Needed: 60,000 a year, three for each clockwork bird. The part ties the movement's two side plates together at a fixed distance.

- The plates are 0.5 mm thick with inner faces 12 mm apart, and have 1.28 mm holes for this part.
- One piece must serve all three places.
- In one place it anchors a mainspring, 6 mm wide, centred 3.2 mm from one plate. The wound spring pulls with 4.4 N; the run-down coil presses on it with up to 30 N.
- In another, a light rocking lever turns on it through 14°, twice a second. The lever's eyes are bored to suit, but are only 3.4 mm across outside.
- Once joined, the plates are never taken apart.
- Joining is by hand, with a punch, from outside the plates.

This is a spacer, an anchor and a pivot in one, so a plain round bar with a tenon at each end does all three jobs. I head it from C10C wire, which is soft enough to stake.

The body is 1.8 mm in diameter and 12 mm long between shoulders, and those shoulders set the gap between the plates. The worst load is the run-down coil: 30 × 3.2 × 8.8/12 = 70 N mm, which gives 123 MPa at 1.8 mm. That is comfortable for drawn steel wire. The same diameter leaves a ring about 0.75 mm wide in the lever's eye.

The 1.2 mm tenons enter the 1.28 mm holes with a lead-in. They are then staked to heads 1.8 mm across and 0.3 mm high. Both ends are alike, so the piece cannot go in the wrong way round.

The model, in CadQuery:

```python
"""Pillar."""

import cadquery as cq

CLINCH = 0.3  # height of staked heads
PLATE, INSIDE = 0.5, 6  # thickness, and the inner faces from the middle
OUTSIDE = INSIDE + PLATE
PILLAR_D, PILLAR_TENON = 1.8, 1.2

result = (
    cq.Workplane("XY", origin=(0, 0, -OUTSIDE - CLINCH))
    .circle(PILLAR_D / 2)
    .extrude(CLINCH)
    .faces(">Z")
    .workplane()
    .circle(PILLAR_TENON / 2)
    .extrude(PLATE)
    .faces(">Z")
    .workplane()
    .circle(PILLAR_D / 2)
    .extrude(2 * INSIDE)
    .faces(">Z")
    .workplane()
    .circle(PILLAR_TENON / 2)
    .extrude(PLATE)
    .faces(">Z")
    .workplane()
    .circle(PILLAR_D / 2)
    .extrude(CLINCH)
)
```
